Design the outer end of a drawer battery: it seals the aluminium sleeve, fills the hatch in a delivery robot's tail and gives one hand a hold. The sleeve is 220 x 62 mm with a step 8 mm wide and 12 mm deep in each upper corner. Its opening, centred in that section, is 199 x 57 mm, and wider only between heights 11 and 35. From its rear end, centreline and underside, M4 threads lie 104 mm to each side at heights 6 and 44, and a 3 mm foam gasket, a band 2.5 mm wide round the opening, wants squeezing to 2.2. Guides in the corner steps run on to 25 mm behind the sleeve. The tail's surface is 44 mm behind it and curves inward below height 53 with a 76 mm radius; the hatch is 224 mm wide, open below, with its top at height 67. Allow a pull of 150 N, rain and sun. There is one on each of 100 robots a year.

A handle that stood out of the tail would catch on people and things, so the grip is a pocket. It is 140 mm wide with a mouth 24 mm high, and behind an 8 mm lip it rises another 13 mm, where fingers hook in. The thinnest place that carries the pull is the 4 mm roof over the pocket: 150 N about 9 mm off it gives 1.35 N m / 373 mm³, under 4 MPa.

That undercut, and only 100 pieces a year, point to sintered PA12, painted like the body.

The sleeve's own section, corner steps included, carries on to 38 mm behind the sleeve, so the guides pass freely. Only then does the cap widen into a plate that fills the hatch with a 2 mm gap, its outside following the tail's curve. Four feet at the screws set the gasket to 2.2 mm, and a 4 mm spigot centres the cap. Deep bores let a key reach the four screws from outside.

The model, in CadQuery:

```python
"""Battery bezel. The origin is the robot's: y runs aft and z up, and the sleeve's rear end lies at y = 386, its underside at z = 207."""

import cadquery as cq

SIDES = (-1, 1)
HALF = 280
TAIL_Y = 430
WALL = 3
TUCK_R, TUCK_Z = 76, 184
PRINT_WALL = 2.5
PAN_Z = 110
BATTERY_HALF, BATTERY_YS, BATTERY_Z, BATTERY_TOP = 110, (70, 398), 207, 269
SLEEVE_YS, SLEEVE_WALL, REBATE, PORT_X, PORT_ZS = (86, 386), 2.5, (8, 12), 104, (213, 251)  # the rebates keep the pack from going in upside down
CAP_GAP = 2.2
CAP_GRIP = 8
CAP_SPIGOT = 4
CLEAR = {3: 3.4, 4: 4.5, 5: 5.5, 6: 6.6, 8: 9, 12: 12.5}

BATTERY_SCREWS = [(s * PORT_X, z) for s in SIDES for z in PORT_ZS]
LEDGE_TOP, PORT_INSIDE = BATTERY_TOP - REBATE[1], BATTERY_HALF - REBATE[0] - SLEEVE_WALL


def block(xs, ys, zs):
    size = [abs(b - a) for a, b in (xs, ys, zs)]
    return cq.Workplane("XY").box(*size, centered=False).translate((min(xs), min(ys), min(zs)))


def sleeve_outside():
    """The corners of the left half of the battery's section."""
    side, neck_x = BATTERY_HALF, BATTERY_HALF - REBATE[0]
    return (side, BATTERY_Z, 3), (side, LEDGE_TOP, 2), (neck_x, LEDGE_TOP, 1), (neck_x, BATTERY_TOP, 3)


def sleeve_prism(front, back):
    half = sleeve_outside()
    points = [(x, z) for x, z, _ in half] + [(-x, z) for x, z, _ in half[::-1]]
    body = cq.Workplane("XZ", origin=(0, back, 0)).polyline(points).close().extrude(back - front)
    for x, z, radius in half:
        for s in SIDES:
            corner = cq.selectors.NearestToPointSelector((s * x, (front + back) / 2, z))
            body = body.edges(corner).fillet(radius)
    return body


def cap_lands(front, back):
    """An end cap's four feet on the sleeve: they take the screws' pull, and set the gasket's squeeze."""
    lands = cq.Workplane("XY")
    for s in SIDES:
        for zs in ((BATTERY_Z, PORT_ZS[0] + 2), (PORT_ZS[1] - 6, LEDGE_TOP)):
            lands = lands.add(block((s * (PORT_X - 1.5), s * BATTERY_HALF), (front, back), zs))
    return lands.combine().intersect(sleeve_prism(front, back))


def spigot_block(inset, tip_y, end_y):
    return block(
        (inset - PORT_INSIDE, PORT_INSIDE - inset),
        (tip_y, end_y),
        (BATTERY_Z + SLEEVE_WALL + inset, BATTERY_TOP - SLEEVE_WALL - inset),
    ).edges("|Y").fillet(3)


face_y, grip = SLEEVE_YS[1] + CAP_GAP, BATTERY_YS[1] + 4
tip_y, floor_y = SLEEVE_YS[1] - CAP_SPIGOT, grip - WALL

hatch = block((-BATTERY_HALF, BATTERY_HALF), (TAIL_Y - 6, TAIL_Y + 9), (PAN_Z, BATTERY_TOP + 3)).edges("|Y").fillet(3)
skin = block((-HALF, HALF), (TAIL_Y - 200, TAIL_Y), (TUCK_Z, TUCK_Z + 200)).edges(">Y and <Z").fillet(TUCK_R)

# An end cap's spigot in the sleeve, the hollow in it, and its screws' holes.
bezel = (
    sleeve_prism(face_y, TAIL_Y)
    .union(hatch)
    .intersect(skin)
    .union(cap_lands(SLEEVE_YS[1], face_y))
    .union(spigot_block(0.3, tip_y, face_y))
    .cut(spigot_block(0.3 + PRINT_WALL, tip_y, floor_y))
)
screws = cq.Workplane("XZ", origin=(0, SLEEVE_YS[1] + CAP_GRIP, 0)).pushPoints(BATTERY_SCREWS)
bezel = bezel.cut(screws.circle(CLEAR[4] / 2).extrude(CAP_GRIP))
bezel = bezel.cut(screws.circle(7.6 / 2).extrude(-50))

grip_pocket = (
    cq.Workplane("YZ")
    .polyline([(TAIL_Y + 1, 228), (TAIL_Y + 1, 252), (TAIL_Y - 8, 252), (TAIL_Y - 8, 265), (grip, 265), (grip, 228)])
    .close()
    .extrude(70, both=True)
    .edges("|X and (<Y or >Z)")
    .fillet(5)
)

result = bezel.cut(grip_pocket)
```
